The crane lifts our substation by a welded hook on each side of its upper cabinet. The side wall there is 2 mm sheet and can't take the hook alone. I need a reinforcement for the wall's inner face.

Datum: the hook's upper end on the wall, with x toward the doors and z up. The hook is 46 mm wide and touches the wall from z 0 to -62. The crane pulls up with 10.5 kN, at twice the unit's weight, on a line 28 mm outside the wall.

Inside, the space is bounded by the front wall at x -178, a flange at x 192 and the wall's top edge at z 134. Stay within 40 mm of the wall, because of 10 kV parts. Three M10 bolts have their heads inside, on the sheet, at (-150, -122), (-150, -2) and (100, -122); a socket must reach them.

Two per unit, 800 a year, for outdoor use down to -45 °C.

The hook's pull is off the wall, so besides lifting it tries to peel the sheet. At the middle of the reinforcement the moment is 10.5 kN × (28 + 2 + 3) mm = 0.35 kN m. It has to be spread toward the cabinet's stiff corners.

I use a flat S235 plate, 6 mm thick, laser-cut. For the same moment it sees a ninth of the bending stress of 2 mm sheet. It is 362 × 295 mm and fills the space almost from corner to corner, with 4 mm left at each side for the weld. It is to be welded all round, and plug-welded behind the hook. Without the plug welds the hook's lower end would peel the 2 mm sheet off the plate. They go into four 14 mm holes behind the hook's two sides, at x ±20 and z -12 and -50. The lower two hold about 10.5 kN × 28 mm / 50 mm = 5.9 kN of pull, which is 33 MPa of shear in the sheet round them. All four are to be filled flush, so that the plate keeps its full section where the moment is greatest.

Three 28 mm holes let the M10 heads sit on the cabinet's wall, with about 5 mm round their corners for a socket. The plate's own corners have a 10 mm radius.

I estimate 180 MPa in the plate, against a yield of 235. A proof lift has to confirm that.

The part in CadQuery (millimetres):

```python
"""Hook backing."""

import cadquery as cq

BRACE_TOP = (660, 2200)
SIDE_BOLTS = [(410, 2200), (410, 2320)]  # take the line bracket on site
HOOK_AT = (560, 2322)
HOOK_BACKING_X, HOOK_BACKING_Z, HOOK_BACKING_T, HOOK_BACKING_HOLE = (386, 748), (2150, 2445), 6, 28
HOOK_PLUG_D, HOOK_PLUGS = 14, [(HOOK_AT[0] + x, HOOK_AT[1] + z) for x in (-20, 20) for z in (-12, -50)]  # plug welds behind the hook's two sides, filled flush


def make_hook_backing():
    """Welded all round inside the wall, and plug-welded behind the sling hook, whose pull it carries to the cabinet's corners.

    x and z count from the hook's upper end; y = 0 is the middle of the plate's thickness, 5 mm in from the wall's outer face.
    """
    (x0, x1), (z0, z1) = HOOK_BACKING_X, HOOK_BACKING_Z
    return (
        cq.Workplane("XZ", origin=(-HOOK_AT[0], 0, -HOOK_AT[1]))
        .moveTo((x0 + x1) / 2, (z0 + z1) / 2)
        .rect(x1 - x0, z1 - z0)
        .extrude(HOOK_BACKING_T / 2, both=True)
        .edges("|Y")
        .fillet(10)
        .pushPoints([*SIDE_BOLTS, BRACE_TOP])
        .circle(HOOK_BACKING_HOLE / 2)
        .cutThruAll()
        .pushPoints(HOOK_PLUGS)
        .circle(HOOK_PLUG_D / 2)
        .cutThruAll()
    )


result = make_hook_backing()
```
